The barrel of an upright piston paint pump. Z = 0 is the lower face of the pump body above it; up is positive.

- **Pump body:** M32 × 1.5 thread from Z 0 to 11, then a smooth 28 mm bore from Z 15 to 21.5. A 25 × 2 O-ring seals in that bore.
- **Piston:** 20 mm packing that travels between Z −32.5 and −4.5; its nose reaches down to Z −39.
- **Foot housing, screwed in from below:** M30 × 1.5 thread from Z −59.9 to −53.5. Above it is a 25.9 mm nose with a 2 mm O-ring at Z −46.8, in a 22.8 mm groove. Its flange lies at Z −62.5 and mustn't touch.
- **Ball guide:** 24 mm ring, clamped upward against a stop at Z −40.5.
- **Pressure:** 207 bar, 18,000 cycles an hour; no yielding at 310 bar.
- **Paint:** water or solvent based.
- **Service:** taken apart with spanners.
- **Quantity:** 8,000 a year.

Paint, water and pressure call for stainless steel. I take 303, because the piece is turned inside and out from bar and has two threads.

The 20 mm bore runs from Z −40.5 to 18, past both ends of the packing's travel. Its top widens to 22 mm to lead the packing in. Its lower end steps out to 26 mm, and that step is the stop for the ball guide.

The upper O-ring sits in a 24.8 mm groove, which squeezes the 2 mm cord to 1.6. The wall there is the thinnest, 2.2 mm at the groove's upper edge, where the bore already widens. At 310 bar it sees at most √3 × 31 × 12.4² / (12.4² − 10.2²) = 166 MPa, below the steel's 190. Below, a cone from 28.5 to 26 mm leads the foot housing's ring in without cutting it.

A 45 mm hexagon collar, 7.5 mm thick, seats on the pump body and takes the spanner. Two flats 32 mm across are milled below it, where the wall is still 6 mm.

CAD program (CadQuery, mm):

```python
"""Cylinder."""

from math import sqrt
import cadquery as cq

BORE = 20
CYLINDER_END = -62
BORE_END = -40.5
COLLAR = 45
COLLAR_H = 7.5
CYLINDER_FLATS = 32
FLATS_END = -37.5
# (diameter, z)
OUTSIDE = [(35, CYLINDER_END), (36, -61.5), (36, -COLLAR_H), (46, -COLLAR_H), (52, -6), (52, -1.5), (46, 0),
           (29.5, 0), (29.5, 3), (32, 3), (32, 8.4), (29.8, 9.5), (27.9, 9.5), (27.9, 16), (24.8, 16), (24.8, 18.65), (27.9, 18.65), (27.9, 20), (27, 21)]
INSIDE = [(30, CYLINDER_END), (30, -53.5), (28.5, -53.5), (28.5, -51), (26, -49.5), (26, BORE_END), (BORE, BORE_END), (BORE, 18), (22, 21)]

turned = (
    cq.Workplane("XZ")
    .polyline([(d / 2, z) for d, z in [*OUTSIDE, *reversed(INSIDE)]])
    .close()
    .revolve(360, (0, 0, 0), (0, 1, 0))
)

hexagon = cq.Workplane("XY").polygon(6, 2 * COLLAR / sqrt(3)).extrude(99, both=True)

# What a mill takes off a round to leave two flats.
flats = (
    cq.Workplane("XY", origin=(0, 0, FLATS_END))
    .pushPoints([(0, CYLINDER_FLATS), (0, -CYLINDER_FLATS)])
    .rect(2 * CYLINDER_FLATS, CYLINDER_FLATS)
    .extrude(-COLLAR_H - FLATS_END)
)

result = turned.intersect(hexagon).cut(flats)
```
